A dust collector's filter is a tall felt sleeve, open at the bottom, that a band clamps onto a round steel seat. The sleeve alone is too wide for the seat, and too thin to seal. This part fills the space.

Heights are from the foot of the seat:
- Seat: 587 mm outside, straight for 50 mm. Above that a rounded lip stands out 3 mm all round.
- Sleeve: felt, 600 mm outside and 596 mm inside. Its lower edge is 35 mm up.
- Band: steel, 25 mm wide.
- Air lifts the filter with up to 300 N.
- Fine wood dust must not pass. The filter comes off for cleaning and has to go back over the lip by hand.

400 a year.

The cuff must be soft enough to seal and stretch, yet thick enough to catch under the lip. Thick felt does both, and it can be sewn to the sleeve.

At 5 mm thick and 596 mm outside, it fits inside the sleeve and has a bore of 586 mm. That is 1 mm under the seat, so it grips before the band is closed. To pass the 593 mm lip it stretches by only 1.2 %. Once on, its top edge lies just below the lip, which stands out 3 mm of the cuff's 5 mm and stops it from being lifted off.

The height of 42 mm adds up from the bottom: 4 mm free edge, 25 mm for the band, 1 mm of space, and 12 mm sewn inside the sleeve. The band thus presses on the cuff alone, not on a seam.

It is cut as a plain strip, about 1,857 mm long, and stitched in with its ends butted, as a lap would make a lump under the band.

CAD program (OpenSCAD, mm):

```openscad
// Filter cuff. Z = 0 is its lower edge, 5 mm above the foot of the seat.

$fn = 360;

FILTER_D = 600;
FELT_T = 2;
CUFF_T = 5;
CUFF_H = 42;

CROWN_D = FILTER_D - 2 * FELT_T;

linear_extrude(height = CUFF_H)
    difference() {
        circle(d = CROWN_D);
        circle(r = CROWN_D / 2 - CUFF_T);
    }
```
